A robot's lower arm is a T6 aluminium casting, bolted to its elbow reducer by eight M10 screws of class 12.9. Tightened, each pulls about 45 kN. Their heads, 16 mm across over 11 mm holes, would dig into the casting and the joint would lose its clamp. Design what goes between.

- Screws: on an 84 mm circle, evenly spaced. The standard M10 × 40 must keep its thread, so add 4 mm at most under the heads.
- Seat: a milled floor, 122 mm across, at the bottom of a hub.
- Grease plug in the middle of that floor, head 14 mm across; it must stay reachable.

The joint sees up to 960 N m, reversing. The hub is closed by a cover, but damp gets in. 400 a year.

Straight under a head the pressure is 45,000 / 106 mm² = 425 MPa, far more than cast aluminium bears. Mild steel takes it.

Through 4 mm of steel the load spreads at about 45° to a 24 mm circle, less what the ring's edges cut off. That leaves some 320 mm² and 140 MPa on the casting.

One ring does this for all eight screws. It drops in as a single piece, can't be left out at one screw, and can't turn with a head as a loose washer can. It is 104 outside and 64 inside, 10 mm to each side of the screw circle. That fits the 122 mm floor and leaves the grease plug free.

The ring is flat, with eight 11 mm holes, so the laser makes all of it from S235 sheet. Zinc plating keeps off rust.

The model, in CadQuery:

```python
"""J3 clamp ring."""

import cadquery as cq

CLAMP_RING, CLAMP_RING_WIDE = 4, 10  # the ring's thickness, and its width to each side of the screw circle
SCREWS, SCREW_CIRCLE, FIRST = 8, 84, 22.5
CLEARANCE = 11  # M10

middle = SCREW_CIRCLE / 2

result = (
    cq.Workplane("XY")
    .circle(middle + CLAMP_RING_WIDE)
    .circle(middle - CLAMP_RING_WIDE)
    .polarArray(middle, FIRST, 360, SCREWS)
    .circle(CLEARANCE / 2)
    .extrude(CLAMP_RING)
)
```
